The front window of an underwater camera case is a glass disc, 29 x 2 mm. Design the frame that holds it. Datum: the case's front face, on the lens axis; forward is positive.

The glass's inner face must sit at 0.5 mm, pressing on a rubber ring. Eight 1.7 mm tapping screws come from inside the case at ±14.5/±8.5 and ±8.5/±14.5 mm, and their tips reach 3.6. Each passes a 6 mm pocket in the case, 1.3 deep, with a rubber bead 1.2 high that must be squeezed by a quarter. No water may reach the screws' threads from the front.

The lens sees 125 degrees from a point at -2.5 mm and can sit 0.4 mm off the axis. A button guard starts 27 mm to one side. Knocks, sun and salt water; 100,000 a year.

Water pushes the glass toward the case, so this frame only has to hold the rubber squeezed. Black polycarbonate takes the knocks, and injection moulding suits the volume.

A 29.4 mm bore, 2.5 deep, sets the glass at 0.5 mm once the frame's rim is down on the case. The opening is 26.5 mm with a 140 degree flare to 35, so the 125 degree view stays clear with the lens off centre.

Eight 5.7 mm bosses enter the pockets by 0.4 mm. They centre the frame and press each bead from 1.2 to 0.9, a quarter. Their 1.4 mm pilot holes are blind and end at 4.1 mm, so the threads have no way through to the front.

The outside is 38.4 mm square and 5.3 high, with 2.5 degrees of draft. Between bosses, collar and outer wall it is cored from behind to avoid sinks.

The part in CadQuery (millimetres):

```python
"""Bezel."""

import math

import cadquery as cq

SIDES = (-1, 1)
taper = 1
fine_taper = 0.6
bezel_w, bezel_r, bezel_t, bezel_taper, bezel_round = 38.4, 5.5, 5.3, 2.5, 0.8
bezel_wall = 1.6
aperture_d = 26.5
flare_d = 35
flare_angle = 140
glass_t = 2
glass_lift = 0.5
glass_bore = 29.4
glass_collar = 32.2
screw_out, screw_aside = 14.5, 8.5
pilot_d = 1.4
pilot_l = 4.1
boss_d = 5.7
boss_h = 0.4
screw_places = [(a * screw_out, b * screw_aside)[::way] for way in SIDES for a in SIDES for b in SIDES]


def prism(width, radius, length, angle=taper):
    """Raises a rounded square from the XY plane, with draft."""
    outline = cq.Sketch().rect(width, width).vertices().fillet(radius)
    return cq.Workplane("XY").placeSketch(outline).extrude(length, taper=angle)


bezel = prism(bezel_w, bezel_r, bezel_t, bezel_taper)
bezel = bezel.faces(">Z").edges().fillet(bezel_round)

# pockets around the glass collar, with solid strips left for the screws
pocket_h = bezel_t - bezel_wall - 0.4
spread = pocket_h * math.tan(math.radians(taper))
strip = boss_d / 2 + 0.1
pockets = prism(bezel_w - 2 * bezel_wall, bezel_r - bezel_wall, pocket_h)
pockets = pockets.cut(
    cq.Workplane(obj=cq.Solid.makeCone(glass_collar / 2, glass_collar / 2 + spread, pocket_h))
)
rib = (
    cq.Workplane("XZ")
    .polyline(
        [
            (screw_aside - strip, 0),
            (screw_aside + strip, 0),
            (screw_aside + strip + spread, pocket_h),
            (screw_aside - strip - spread, pocket_h),
        ]
    )
    .close()
    .extrude(bezel_w / 2, both=True)
)
for angle in (0, 90, 180, 270):
    pockets = pockets.cut(rib.rotate((0, 0, 0), (0, 0, 1), angle))
bezel = bezel.cut(pockets)

# the bosses enter the body's pockets, where they centre the bezel and press the seal's beads
bosses = cq.Workplane("XY").pushPoints(screw_places).circle(boss_d / 2).extrude(-boss_h)
bezel = bezel.union(bosses)

bezel = bezel.cut(cq.Workplane("XY").circle(glass_bore / 2).extrude(glass_lift + glass_t, both=True))
bezel = bezel.faces(">Z").workplane(origin=(0, 0, 0)).cskHole(aperture_d, flare_d, flare_angle)

pilots = (
    cq.Workplane("XY")
    .workplane(offset=-boss_h)
    .pushPoints(screw_places)
    .circle(pilot_d / 2)
    .extrude(boss_h + pilot_l, taper=fine_taper)
)
result = bezel.cut(pilots)
```
